This is the base of a hand screw press for honey. It catches the honey and is the floor of the basket in which comb is pressed.

Sizes are from the press's vertical axis:
- A basket, 240 mm outside and 236 inside, stands on it on twelve short feet and is welded on there. Honey from the floor inside runs out between the feet, through gaps 3 mm high.
- The comb presses on the floor inside the basket with 4 kN, evenly spread. The basket and four rod ends welded to the floor just outside it pull back up.
- Honey runs down the basket's outside and must leave at one point, 143 mm in front, into a 32 x 1.5 mm tube welded underneath.
- Three legs are welded below, their corners 163 mm out.
- Everything stays within 400 mm across.
- Washed in warm water; food contact, no coating.
- 3,000 a year, from a shop with no deep-drawing press.

The load decides the floor. 4 kN over a 236 mm circle is 0.09 MPa, and a flat 2 mm sheet clamped at the basket would see about 240 MPa, more than annealed 304 bears. I dome the floor by 8 mm inside a radius of 114 mm. As a shell it carries about 19 MPa away from its edge, and honey runs outward.

Outside the basket the floor is flat, so that basket, legs and tube all meet a plane. The gutter is wide enough for a 25 mm drain, which is smaller than the tube's 29 mm bore and leaves metal to weld on.

Without a deep-drawing press, a 304 disc is spun over a mandrel. The wall opens by 5 degrees to come off it, with a 4 mm inside corner. The edge is curled outward to a 9 mm roll. The curl stops after 250 degrees, 15 short of the roll's underside, so its cut edge is the roll's lowest point and meets the fingers that lift the tray. Left square, that edge could cut, so before it is curled it is rounded to a 1 mm radius, over the sheet's full thickness. That makes the tray 358 mm across and 27 high. The drain is drilled after forming.

The part in CadQuery (millimetres):

```python
"""Tray."""

from math import asin, cos, degrees, radians, sin, tan
import cadquery as cq

SHEET = 2  # tray, basket and legs
TRAY_R, TRAY_H, TRAY_CORNER, TRAY_DRAFT = 170, 27, 4, 5
CURL_R, CURL_ANGLE = 4.5, 250
DOME_RISE, DOME_EDGE = 8, 114  # the floor is domed inside the basket, to bear the thrust and shed the honey
DOME_R = (DOME_EDGE**2 + DOME_RISE**2) / (2 * DOME_RISE)
DRAIN_D, DRAIN_Y = 25, -143  # between basket and tray wall


def polar(center, radius, angle):
    """The point at an angle on a circle."""
    return (center[0] + radius * cos(radians(angle)), center[1] + radius * sin(radians(angle)))


def tray_profile():
    """The tray's section, out along the inner face to the end of the curled rim and back along the outer face."""
    rise = TRAY_H - SHEET - CURL_R * (1 - sin(radians(TRAY_DRAFT)))
    corner = TRAY_R - SHEET

    dome_c = (0, SHEET + DOME_RISE - DOME_R)
    dome_angle = degrees(asin(DOME_EDGE / DOME_R))
    dome_edge = (DOME_EDGE, SHEET)

    corner_c = (corner - TRAY_CORNER * tan(radians((90 - TRAY_DRAFT) / 2)), SHEET + TRAY_CORNER)
    corner_mid = -(90 + TRAY_DRAFT) / 2
    corner_out = TRAY_CORNER + SHEET

    wall_top = (corner + rise * tan(radians(TRAY_DRAFT)), SHEET + rise)
    curl_c = polar(wall_top, CURL_R, -TRAY_DRAFT)
    curl_start = 180 - TRAY_DRAFT
    curl_mid = curl_start - CURL_ANGLE / 2
    curl_end = curl_start - CURL_ANGLE
    curl_in = CURL_R - SHEET
    edge_c = polar(curl_c, CURL_R - SHEET / 2, curl_end)

    return (
        cq.Workplane("XZ")
        # inner face
        .moveTo(0, SHEET + DOME_RISE)
        .threePointArc(polar(dome_c, DOME_R, 90 - dome_angle / 2), dome_edge)
        .lineTo(corner_c[0], SHEET)
        .threePointArc(polar(corner_c, TRAY_CORNER, corner_mid), polar(corner_c, TRAY_CORNER, -TRAY_DRAFT))
        .lineTo(*wall_top)
        .threePointArc(polar(curl_c, CURL_R, curl_mid), polar(curl_c, CURL_R, curl_end))
        # cut edge, rounded over the sheet's full thickness, for the fingers that lift the tray
        .threePointArc(polar(edge_c, SHEET / 2, curl_end - 90), polar(curl_c, curl_in, curl_end))
        # outer face
        .threePointArc(polar(curl_c, curl_in, curl_mid), polar(curl_c, curl_in, curl_start))
        .lineTo(*polar(corner_c, corner_out, -TRAY_DRAFT))
        .threePointArc(polar(corner_c, corner_out, corner_mid), (corner_c[0], 0))
        .lineTo(DOME_EDGE, 0)
        .threePointArc(polar(dome_edge, SHEET, -90 - dome_angle / 2), polar(dome_edge, SHEET, -90 - dome_angle))
        .threePointArc(polar(dome_c, DOME_R - SHEET, 90 - dome_angle / 2), (0, DOME_RISE))
        .close()
    )


tray = tray_profile().revolve(360, (0, 0, 0), (0, 1, 0))
drain = cq.Workplane("XY", origin=(0, DRAIN_Y, 0)).circle(DRAIN_D / 2).extrude(SHEET, both=True)

result = tray.cut(drain)
```
